The iron base of a floor-mounted robot arm has a hollow pedestal, open below. It holds a grease hose and its fitting, and has to be shut from underneath.

- Datum: the pedestal's axis and the machined seat round the opening, facing down.
- Opening: 160 mm across. The seat round it is the floor of a recess 192 mm across.
- Four M4 threads in the seat, 9.5 mm deep, evenly spaced on a 174 mm circle.
- The workshop floor lies 7 mm below the seat. Nothing may touch it.
- Load: none but its own weight.
- Keep out dust and splashed coolant (IP54), at 0 to 45 °C. The joint may be set in sealant.
- It is taken off only when the robot is lifted.
- 400 a year.

A flat disc is enough, because nothing loads it. I cut it by laser from 2 mm mild steel and zinc plate it, since it faces a floor that may be wet with coolant.

The disc is 190 mm across, which leaves 1 mm all round in the recess and a 15 mm land outside the 160 mm opening for the sealant. Four 4.5 mm holes on the 174 mm circle take M4 screws. They sit 8 mm from the disc's edge and 7 mm from the opening, near the middle of the land.

With low button heads of 2.2 mm, plate and screws hang 4.2 mm below the seat, so 2.8 mm stays free above the floor. A thicker plate would use up that gap and gain nothing.

The part in OpenSCAD (millimetres):

```openscad
/*
Closing plate. It lies against the seat with z = 0, and its Z points down to the workshop floor.

CLOSING_RECESS and CLOSING_TAPS are given in the base's own frame: Z up, from the workshop floor.
*/

$fn = 96;

CLEARANCE = 4.5;  // M4

CLOSING_RECESS_D = 192;
CLOSING_TAPS_PCD = 174;
CLOSING_TAPS_COUNT = 4;
SHEET = 2;

eps = 0.01;


module ring(pcd, count, start = 0) {
    for (k = [0 : count - 1])
        rotate([0, 0, start + 360 * k / count])
            translate([pcd / 2, 0, 0])
                children();
}


// The clearance holes for the screws that go into the taps.
module passing(grip) {
    ring(CLOSING_TAPS_PCD, CLOSING_TAPS_COUNT)
        translate([0, 0, -eps])
            cylinder(d = CLEARANCE, h = grip + 2 * eps);
}


difference() {
    cylinder(r = CLOSING_RECESS_D / 2 - 1, h = SHEET, $fn = 360);
    passing(SHEET);
}
```
